People pump a workshop press by hand, often with oily gloves, dozens of strokes per job. This part covers the end of the steel pump lever.

What it has to do:
- Fit a flat oval tube, 30 mm high and 15 mm wide, with a sawn, open end.
- Stay on without glue or screws while the hand pushes down with up to 400 N and lifts the lever again.
- Give room for a whole gloved hand, about 100 mm.
- Cover the tube's sharp end.
- Keep fingers from sliding along the lever; they curl round its lower edge.
- Withstand mineral oil on the hands and cold rooms.

One goes on each press, 1,500 a year.

To hold without glue, the sleeve has to be stretched over the tube. Its inside is 29 x 14 mm, so it is 0.5 mm tight on each side. That calls for a rubbery material, and TPE can be injection-moulded in a short cycle over a core that pulls out of the open end. It must be an oil-resistant grade, such as a soft TPU that stays flexible in the cold: the common styrene-based grades swell in mineral oil, and the sleeve would work loose.

The sleeve is 107 mm long: 104 mm for the hand and a 3 mm end wall over the sawn edge. Its side walls are 3.5 mm thick, which softens the tube's narrow lower edge under the fingers.

Eleven cross grooves along that edge, 8 mm apart and 1 mm deep, stop the fingers from sliding, and still leave 2.5 mm of wall. The closed end is rounded to 2.5 mm. Each flat side has a shallow sunk panel.

CAD program (build123d, mm):

```python
"""Grip. The tube's sawn end is at z = 0 and the sleeve's mouth at z = -104; the lower edge faces -X."""

from build123d import *

LEVER_H = 30
LEVER_W = 15
GRIP_L, GRIP_WALL, GRIP_FIT, GRIP_PANEL = 107, 3, 1, (11, 85, 0.6)
CUT = Mode.SUBTRACT

with BuildPart() as p:
    with BuildSketch(Plane.XY.offset(GRIP_WALL - GRIP_L)):
        SlotOverall(LEVER_H + 2 * GRIP_WALL, LEVER_W + 2 * GRIP_WALL)
    extrude(amount=GRIP_L)
    fillet(p.faces().sort_by(Axis.Z)[-1].edges(), 2.5)
    with BuildSketch():
        SlotOverall(LEVER_H - GRIP_FIT, LEVER_W - GRIP_FIT)
    extrude(amount=-GRIP_L, mode=CUT)
    with BuildSketch(Plane.XZ), Locations((-LEVER_H / 2 - GRIP_WALL - 2, GRIP_WALL - GRIP_L / 2)), GridLocations(0, 8, 1, 11):
        Circle(3)  # cross grooves for the fingers, along the lower edge
    extrude(amount=LEVER_W, both=True, mode=CUT)
    width, length, depth = GRIP_PANEL
    for side in (Plane.XZ, Plane.XZ.rotated((0, 0, 180))):
        with BuildSketch(side.offset(LEVER_W / 2 + GRIP_WALL)), Locations((0, GRIP_WALL - GRIP_L / 2)):
            SlotOverall(length, width, rotation=90)  # a sunk panel in each side
        extrude(amount=-depth, mode=CUT)

result = p.part
```
